A pump head of PTFE, 120 mm square, needs a stiff backing that spreads the clamping force, because PTFE creeps. Positions are from the centre of the head's outer face.

Eight M5 screws pass through at radius 62 mm, at 30° and 60° in each quarter. Under each pan head, 3.7 mm high, sits a stack of disc springs 10 mm across and 2.1 mm high, pressing with 620 N. Two more M5 screws at x ±30 mm hold backing and head together during service.

Two valve bodies end level with the head's face at y ±16 mm, and the backing must keep them in. Each has a knob 9 mm across that stands 3.5 mm proud.

Gas pushes the head outward with up to 850 N. Benches get splashed. The same part serves both heads, 3,000 a year. Gas rises through one head and descends through the other, and users should see which way it goes.

The backing is a flat aluminium plate, 120 mm square and 6 mm thick, so the whole outer face of the PTFE is supported. It is milled from 6061-T6 plate in two set-ups and painted against splashes.

Each spring stack sits in a sink 10.3 mm across, which keeps it centred on its screw. The sink is 4.8 mm deep, so the screw head stands only about 1 mm proud. The 1.2 mm floor left under the springs is enough: 620 N / (π × 10 × 1.2 mm) = 16 N/mm² in shear, with the head supporting it from below.

The two inner screws lie in sinks 2 mm deep. On the back, two hollows 4 mm deep take the valve bodies' knobs, while the flat around them holds the bodies in. All sinks and hollows share the 10.3 mm diameter, so one cutter can make them.

The hole pattern stays the same after half a turn. An arrow, cut 0.3 mm deep, therefore shows the flow on either head.

The part in CadQuery (millimetres):

```python
"""Pressure plate."""

from math import cos, radians, sin
import cadquery as cq

EDGE = 0.5
CLEAR = {3: 3.4, 4: 4.5, 5: 5.5, 6: 6.6}
SQUARE = 120
PLATE_T = 6
HEAD_SCREWS = [(62 * cos(radians(a + q)), 62 * sin(radians(a + q))) for q in (0, 90, 180, 270) for a in (30, 60)]
SINK_D = 10.3
SINK_H = 4.8
INNER_SCREWS, INNER_SINK = [(-30, 0), (30, 0)], 2
ARROW, ARROW_R, ARROW_H = [(-5, -8), (5, -8), (0, 9)], 0.75, 0.3
VALVE_AT = 16
KNOB_ROOM = 4

plate = (
    cq.Workplane("XY")
    .box(SQUARE, SQUARE, PLATE_T, centered=(True, True, False))
    .faces(">Z")
    .edges()
    .chamfer(EDGE)
    .faces(">Z")
    .workplane(origin=(0, 0, 0))
    .pushPoints(HEAD_SCREWS)
    .cboreHole(CLEAR[5], SINK_D, SINK_H)
    .pushPoints(INNER_SCREWS)
    .cboreHole(CLEAR[5], SINK_D, INNER_SINK)
)

# room for the valve bodies' knobs
knobs = cq.Workplane("XY").pushPoints([(0, VALVE_AT), (0, -VALVE_AT)]).circle(SINK_D / 2).extrude(KNOB_ROOM)
plate = plate.cut(knobs)

# the way the gas goes
top = cq.Workplane("XY", origin=(0, 0, PLATE_T))
arrow = top.polyline(ARROW).close().offset2D(ARROW_R).extrude(-ARROW_H)
arrow = arrow.cut(top.polyline(ARROW).close().offset2D(-ARROW_R).extrude(-ARROW_H))
plate = plate.cut(arrow)

result = plate
```
